A three-phase motor's six winding ends and its supply meet on an insulating board in an earthed metal terminal box. Zero is the middle of the board's seat on the box floor.

- Six brass M4 hexagon screws, 16 mm long, serve as studs. Heads are 7 mm across flats and 2.8 high. They must not turn as nuts are tightened, and can't be reached from below once fitted.
- Flat links with holes 14 mm apart join the studs: two along a row for 400 V, or three across for 230 V. The links lie 6.2 mm above the face that the studs' first nuts clamp.
- Two M3 socket screws, 14 mm apart, fasten the board to the floor.
- Openings for the leads leave 27.5 mm of floor between them; screw washers leave 40 mm the other way. The lid is 32 mm up.
- About 3.6 A, in a warm box.
- 3,000 a year.

One link length must serve both voltages, so the studs stand in two rows of three, 14 mm apart both ways. The board is then 39 x 26 mm and fits between the lead openings. Bakelite is compression moulded: it insulates, and it does not soften and loosen the nuts when the box is warm.

Six hexagonal pockets, 7.4 mm across flats, open downwards and hold the stud heads against turning. The board is 12 mm thick and the pockets stop 3 mm below its top. The live heads therefore hang 6 mm clear of the earthed floor.

The fixing screws are earthed too, so they sit in deep wells between the studs, with their heads 6 mm below the top face. Barriers 3 mm high run between the studs and stop stray strands from bridging them. They end at 15 mm, so the links pass 3 mm above. Pockets, wells and sides have draft, and everything pulls straight up or down.

CAD program (FreeCAD, mm):

```python
"""Terminal board."""

import math

import FreeCAD as App
import Part
from FreeCAD import Vector

CLEARANCE = {3: 3.4, 4: 4.5, 5: 5.5, 6: 6.6, 8: 9}
BOARD = (39, 26, 12)
STUD_PITCH = 14
BOARD_TOP = 3
BARRIER = (1.5, 3)
STUDS = [(u * STUD_PITCH, v * STUD_PITCH) for v in (-0.5, 0.5) for u in (-1, 0, 1)]
BOARD_SCREWS, BOARD_SCREW_SEAT = [(-STUD_PITCH / 2, 0), (STUD_PITCH / 2, 0)], 3
HEXAGON = {4: (7, 2.8, 3.2), 5: (8, 3.5, 4.7), 6: (10, 4, 5.2), 8: (13, 5.3, 6.8)}


def rounded_rectangle(length, width, radius, z):
    x, y = length / 2, width / 2
    cx, cy = x - radius, y - radius
    up = Vector(0, 0, 1)
    return Part.Wire([
        Part.makeLine(Vector(x, -cy, z), Vector(x, cy, z)),
        Part.makeCircle(radius, Vector(cx, cy, z), up, 0, 90),
        Part.makeLine(Vector(cx, y, z), Vector(-cx, y, z)),
        Part.makeCircle(radius, Vector(-cx, cy, z), up, 90, 180),
        Part.makeLine(Vector(-x, cy, z), Vector(-x, -cy, z)),
        Part.makeCircle(radius, Vector(-cx, -cy, z), up, 180, 270),
        Part.makeLine(Vector(-cx, -y, z), Vector(cx, -y, z)),
        Part.makeCircle(radius, Vector(cx, -cy, z), up, 270, 360),
    ])


def rectangle(length, width, z):
    x, y = length / 2, width / 2
    return Part.makePolygon([Vector(-x, -y, z), Vector(x, -y, z), Vector(x, y, z), Vector(-x, y, z), Vector(-x, -y, z)])


def hexagon(apothem, z):
    radius = apothem / math.cos(math.radians(30))
    points = [
        Vector(radius * math.cos(math.radians(a)), radius * math.sin(math.radians(a)), z)
        for a in range(30, 390, 60)
    ]
    return Part.makePolygon(points + points[:1])


inset = BOARD[2] * math.tan(math.radians(1))
board = Part.makeLoft([
    rounded_rectangle(BOARD[0], BOARD[1], 2, 0),
    rounded_rectangle(BOARD[0] - 2 * inset, BOARD[1] - 2 * inset, 2 - inset, BOARD[2]),
], True, True)

# barriers between the studs
inset = BARRIER[1] * math.tan(math.radians(2))
barriers = []
for places, size in ((BOARD_SCREWS, (BARRIER[0], BOARD[1] - 1)), ([(0, 0)], (BOARD[0] - 1, BARRIER[0]))):
    barrier = Part.makeLoft([
        rectangle(size[0], size[1], BOARD[2]),
        rectangle(size[0] - 2 * inset, size[1] - 2 * inset, BOARD[2] + BARRIER[1]),
    ], True, True)
    barriers += [barrier.translated(Vector(x, y, 0)) for x, y in places]
board = board.multiFuse(barriers).removeSplitter()

# pockets that keep the studs from turning
depth = BOARD[2] - BOARD_TOP
apothem = HEXAGON[4][0] / 2 + 0.2
pocket = Part.makeLoft([
    hexagon(apothem, 0),
    hexagon(apothem - depth * math.tan(math.radians(1)), depth),
], True, True)
board = board.cut([pocket.translated(Vector(x, y, 0)) for x, y in STUDS])

height = BOARD[2] + BARRIER[1]
for x, y in STUDS:
    board = board.cut(Part.makeCylinder(2.1, height + 2, Vector(x, y, -1)))
for x, y in BOARD_SCREWS:
    board = board.cut(Part.makeCylinder(CLEARANCE[3] / 2, height + 2, Vector(x, y, -1)))
    board = board.cut(Part.makeCone(3, 3.25, height - BOARD_SCREW_SEAT, Vector(x, y, BOARD_SCREW_SEAT)))

result = board.removeSplitter()
Part.show(result)
```
